Both upper lids of an android's face blink together, through 45° at up to 300°/s, over eyeballs 26 mm in diameter whose centres lie 30 mm either side of the middle. They turn about the line through those centres, on two 3 mm pins that are free from x = 8 to 12.2 mm on each side, and the face's skin begins 14.8 mm from each eye's centre. With the lids open, a small air cylinder pushes with 17 N at x = 10.2, 4 mm behind and 14 mm above that line, through an eye 3 mm wide for a 2 mm pin; its other end swivels 35.5 mm behind and 30 mm above the line. Five sets are needed a year.

Only 1.8 mm lies between eyeball and skin. Each lid is therefore a spherical shell 1 mm thick, with 0.5 mm of air to the ball and 0.3 mm to the skin. Its corners near the axis are cut away round.

A bar joins the lids, so one cylinder moves both and they can't blink out of step. Two ears turn on the pins, in 3.3 mm holes, and start at x = 8.3 to run free of what lies inboard. The cylinder's eye sits in a 3.5 mm slot between two lugs. The crank is √(4² + 14²) = 14.6 mm long. With the lids open the slanting cylinder pushes on a lever of 10.7 mm, which gives 0.18 N·m before friction, ample for so light a piece.

Shells, bar, ears and lugs print as one piece in PA12 powder. The 2 mm pin's hole is then reamed 0.03 mm under size, so that the pin holds by its press and can be driven out again. Skin-coloured paint finishes it.

The part in FreeCAD (millimetres):

```python
"""Eyelids."""

import math
import FreeCAD as App
import Part
from FreeCAD import Vector

X, Y, Z = Vector(1, 0, 0), Vector(0, 1, 0), Vector(0, 0, 1)
PRESS = 0.03  # a pin is this much larger than its reamed hole in nylon, and can be driven out again


def at(point, across=Y):
    """A place whose z looks along X, its x along across."""
    return App.Placement(point, App.Rotation(across, X.cross(across), X, "ZXY"))


def outline(points):
    """A face through corners (u, v) or (u, v, radius)."""
    corners, edges, ends = [Vector(p[0], p[1], 0) for p in points], [], []
    for k, corner in enumerate(corners):
        r = points[k][2] if len(points[k]) > 2 else 0
        back = (corners[k - 1] - corner).normalize()
        on = (corners[(k + 1) % len(corners)] - corner).normalize()
        half = back.getAngle(on) / 2
        run = r / math.tan(half)
        middle = corner + (back + on).normalize() * (r / math.sin(half) - r)
        ends.append((corner + back * run, middle, corner + on * run))
    for a, b in zip(ends, ends[1:] + ends[:1]):
        if (a[2] - a[0]).Length > 1e-6:
            edges.append(Part.Arc(*a).toShape())
        edges.append(Part.LineSegment(a[2], b[0]).toShape())
    return Part.Face(Part.Wire(edges))


def prism(place, points, start, end):
    """An outline drawn along the z of a place. Its corners are (x, y) of the place."""
    face = outline(points).translated(Z * min(start, end))
    return face.extrude(Z * abs(end - start)).transformed(place.toMatrix())


def rod(place, d, start, end):
    """A cylinder along the z of a place."""
    return Part.makeCylinder(d / 2, end - start, Vector(0, 0, start)).transformed(place.toMatrix())


def ball(x, r):
    """A sphere on the X axis, its poles along X."""
    place = App.Placement(Vector(x, 0, 0), App.Rotation(Y, 90))
    return Part.makeSphere(r).transformed(place.toMatrix())


EYE_SLOT = 3.5
PRINT_PLAY = 0.3
EYE_X = 30
EYE_R = 13
LID_GAP, LID_T, LID_CORNER_D = 0.5, 1, 13
LID_X = 10.2
LID_CRANK = Vector(0, 4, 14)
EYE_KNUCKLE = 8
CLEVIS = 4


def clevis(body, place, reach, width=2.8, room=9):
    """Two ears for a small cylinder's eye at place, whose z is the pin; they stand on what lies reach along its x. Their slot runs room to either side."""
    ears = prism(place, [(-width, -width, 2.5), (reach, -width), (reach, width), (-width, width, 2.5)], -CLEVIS, CLEVIS)
    slot = Part.makeBox(9 + 3.4, 2 * room, EYE_SLOT, Vector(-9, -room, -EYE_SLOT / 2)).transformed(place.toMatrix())
    body = body.fuse(ears).removeSplitter()
    return body.cut(slot).cut(rod(place, 2 - PRESS, -CLEVIS - 1, CLEVIS + 1))


axle = at(Vector(0, 0, 0))
inner, sector = EYE_R + LID_GAP, [(0, 0), (-20, 7), (-20, 20), (-3, 20)]

shells = [ball(side * EYE_X, inner + LID_T).common(prism(axle, sector, side * (EYE_X - 12.5), side * (EYE_X + 12.5))) for side in (1, -1)]
bar = prism(axle, [(-4, 7), (-1.5, 8), (-2, 12), (-6, 11)], -EYE_X + 6, EYE_X - 6)
arms = [prism(axle, [(-3.5, -3.5, 3), (3.5, -3.5, 3), (1, 11), (-5, 11)], side * (EYE_KNUCKLE + PRINT_PLAY), side * 12.4) for side in (1, -1)]
lids = bar.multiFuse(shells + arms).removeSplitter()

for side in (1, -1):
    lids = lids.cut(ball(side * EYE_X, inner))
    lids = lids.cut(rod(at(Vector(side * EYE_X, 0, 0)), LID_CORNER_D, -EYE_R, EYE_R))  # blunts the lids' corners

lids = clevis(lids, at(LID_CRANK + X * LID_X, LID_CRANK * -1 - Y * 5), 8)
lids = lids.cut(rod(axle, 3 + PRINT_PLAY, -13, 13))

result = lids.removeSplitter()
Part.show(result)
```
